One finger should press this latch to free a robot vacuum's dust bin, then pull the bin out rearward by it. Heights count from the latch cell's floor, lengths from its upright axis. The floor is 2 mm thick with a 6.2 mm hole, and carries a spring of 7.2 mm bore, 15 mm high as fitted. The cell is 26.6 mm wide and ends 5.7 mm ahead. A finger opening at the rear, 19.9 wide at its sill and widening upward, has that sill at 11. The bin's lid, at 41 to 43, has a slot 18.6 wide, from 1.5 behind to 2.55 ahead. A fixed bar on the robot, 1.3 mm behind, reaches down to 43.6. Pushing the bin in must latch it. Allow for a 40 N pull. Annual need: 60,000.

The latch slides in its hole and its slot thousands of times in dust, without grease, so I mould it in acetal. A 2 mm plate rests on the spring. Below it a stem, which tapers from 5.9 mm to 5.6 at its end, runs in the hole; a screw and washer in its end stop it from rising out.

A tongue passes through the lid's slot and stands 2.4 mm above the bar's lower edge. Pressing moves the plate 4 mm down to the opening's sill, which clears the bar by 1.6. The tongue's front corner is cut at 45 degrees, so pushing the bin in drives it down by itself.

The lid supports the tongue just under the bar. A 40 N pull acts about 2 mm above it and bends the tongue, about 3.6 mm thick there, to only 2 MPa. At the rear a lip rises 4 mm above the plate for the fingertip to pull on.

CAD program (CadQuery, mm):

```python
"""Bin latch. A finger presses it down to free the bin, and pulls on its lip.

x points ahead and z up. The stem's axis is at x = -163, and the cell's floor at z = 23; LATCH_FLOOR is that floor's underside.
"""

import cadquery as cq

PILOT = 2.3
BAY_TOP = 66.6
LATCH_X = -163
LATCH_FLOOR = 21
LATCH_Z = 38
LATCH_HALF = 13.3

plate = (
    cq.Workplane("XY", origin=(-171, 0, LATCH_Z))
    .box(LATCH_X + 5.3 + 171, 2 * (LATCH_HALF - 0.35), 2, centered=(False, True, False))
    .edges("|Z")
    .fillet(1)
)
tongue = (
    cq.Workplane("XY", origin=(-173.4, 0, LATCH_Z))
    .box(5.4, 19.2, 2, centered=(False, True, False))
    .edges("|Z")
    .fillet(1)
)
lip = (
    cq.Workplane("XY", origin=(-172.4, 0, LATCH_Z + 1.8))
    .placeSketch(cq.Sketch().rect(2, 19.2).vertices().fillet(0.8))
    .extrude(4.2, taper=0.55)
)
stem = (
    cq.Workplane(cq.Plane(origin=(LATCH_X, 0, LATCH_Z + 0.2), xDir=(1, 0, 0), normal=(0, 0, -1)))
    .circle(5.9 / 2)
    .extrude(LATCH_Z + 0.2 - LATCH_FLOOR, taper=0.55)
)
catch = (
    cq.Workplane("XY", origin=(LATCH_X + 0.55, 0, LATCH_Z + 1.8))
    .rect(4.1, 18.6)
    .extrude(BAY_TOP + 2.4 - (LATCH_Z + 1.8), taper=0.55)
)
bevel = (
    cq.Workplane("XZ")
    .polyline([(LATCH_X - 0.4, BAY_TOP + 2.5), (LATCH_X + 3, BAY_TOP + 2.5), (LATCH_X + 3, BAY_TOP - 0.9)])
    .close()
    .extrude(10, both=True)
)
pilot = (
    cq.Workplane("XY", origin=(LATCH_X, 0, LATCH_FLOOR))
    .circle((PILOT + 0.05) / 2)
    .extrude(LATCH_Z + 0.5 - LATCH_FLOOR, taper=0.55)
)

result = plate.union(tongue).union(lip).union(stem).union(catch).cut(bevel).cut(pilot)
```
